- Mechanical end stop for a robot's elbow, hit only if the control fails.
- Seat: a through bore of 30 mm, 75 mm long, in an aluminium boss. An M8 cross screw can enter 60 mm below the mouth.
- Datum: the bore's mouth, on an axis 138 mm from the joint's.
- An iron lug on the other link comes round from either side. Its flanks are flat and parallel, 25 mm to each side of a line through the joint's axis. It reaches from 45 mm above the mouth to a passing face at 69 mm.
- The drive can press with 3,800 N m about the joint, and the stop must hold that.
- A full-speed overrun brings 0.5 kJ. The stop may be ruined by it, but must not break off or damage the boss, and must be quick to replace.
- 60 a year, plus spares.

The lug's flank meets the pin when the pin's axis is 25 + 15 = 40 mm from the lug's middle line, and pushes square to that line. Its lever is √(138² − 40²) = 132 mm, so 3,800 N m is a push of 28.8 kN. Once the pin gives a little, the lug bears on it with its near edge, 45 mm above the mouth, so the root sees 1,300 N m.

A pin of 30 mm in S355 bends fully at 30³/6 × 345 MPa = 1,550 N m. Its skin already yields at the drive's peak, but the section holds. In an overrun it bends about 19°, and 1,550 × 0.33 rad takes up the 0.5 kJ. The steel stays soft for this reason, since a hardened pin could snap.

It is turned from bar to 29.96 mm, so it slides in by hand. It fills the 75 mm seat and stands out 66 mm. That gives the lug 19 mm of contact below the end's chamfer and leaves 3 mm to the passing face.

The M8 cross thread sits 60 mm down the seat, far from the root, where a hole would weaken the pin. Chamfers of 1 and 2 mm finish the ends.

CAD program (build123d, mm):

```python
"""J3 striker."""

import math
from collections import namedtuple
from build123d import *

X = Vector(1, 0, 0)
Y = Vector(0, 1, 0)
PLAY = 0.04  # comes off a pilot or a running shaft
PITCH = {4: 0.7, 5: 0.8, 6: 1, 8: 1.25, 10: 1.5, 12: 1.75, 16: 2, 20: 2.5}
Striker = namedtuple("Striker", "d seated free screw_at")  # from its root: how deep it sits, how far it stands out, and where a cross screw holds it
J3_STRIKER = Striker(30, 75, 66, 60)  # it bends fully at 1550 N m, which is 4550 on the joint, and takes the 0.5 kJ of an overrun in 19 degrees
STRIKER_SCREW, STRIKER_THREAD = 8, 15


def facing(origin, normal):
    """A plane whose z is the normal; its x is the frame's x, or the frame's y if the normal lies nearly along x."""
    normal = Vector(normal).normalized()
    across = Y if abs(normal.X) > 0.99 else X
    return Plane(origin, across - normal * across.dot(normal), normal)


def outline(points, plane=Plane.XY):
    """A polygon; a third number rounds that corner."""
    face = Face(Wire.make_polygon([(p[0], p[1], 0) for p in points]))
    if face.normal_at().Z < 0:
        face = Face(Wire.make_polygon([(p[0], p[1], 0) for p in points[::-1]]))
    for x, y, radius in (p for p in points if len(p) > 2):
        face = face.fillet_2d(radius, [min(face.vertices(), key=lambda v: math.hypot(v.X - x, v.Y - y))])
    return plane * face


def broken(points):
    """A turned profile of (radius, z); a third number chamfers that corner."""
    out = []
    for before, point, after in zip([points[-1], *points], points, [*points[1:], points[0]]):
        for other in (before, after) if len(point) > 2 else (point,):
            share = point[2] / math.dist(point[:2], other[:2]) if len(point) > 2 else 0
            out.append((point[0] + (other[0] - point[0]) * share, point[1] + (other[1] - point[1]) * share))
    return out


def turned(points, plane=Plane.XY):
    return plane * Solid.revolve(outline(broken(points), Plane.XZ), 360, Axis.Z)


def holes(plane, points, *stages, above=0):
    """Stepped holes down from a plane; each stage is a diameter and the depth that it reaches."""
    profile, top = [(0, above)], above
    for diameter, depth in stages:
        profile, top = profile + [(diameter / 2, top), (diameter / 2, -depth)], -depth
    tool = turned([*profile, (0, top)])
    add([plane.location * Pos(x, y) * tool for x, y in points], mode=Mode.SUBTRACT)


def tapped(plane, points, size, engaged, above=0):
    thread = engaged + 2 * PITCH[size]
    holes(plane, points, (size, thread), (round(size - PITCH[size], 1) if size != 8 else 6.8, thread + 3 * PITCH[size]), above=above)


def striker_profile(size):
    radius = (size.d - PLAY) / 2
    return [(0, -size.seated), (radius, -size.seated, 1), (radius, size.free, 2), (0, size.free)]


def striker_hole(size):
    return facing((size.d / 2, 0, -size.screw_at), X)


size = J3_STRIKER

with BuildPart() as pin:
    add(turned(striker_profile(size)))
    tapped(striker_hole(size), [(0, 0)], STRIKER_SCREW, STRIKER_THREAD)

result = pin.part
```
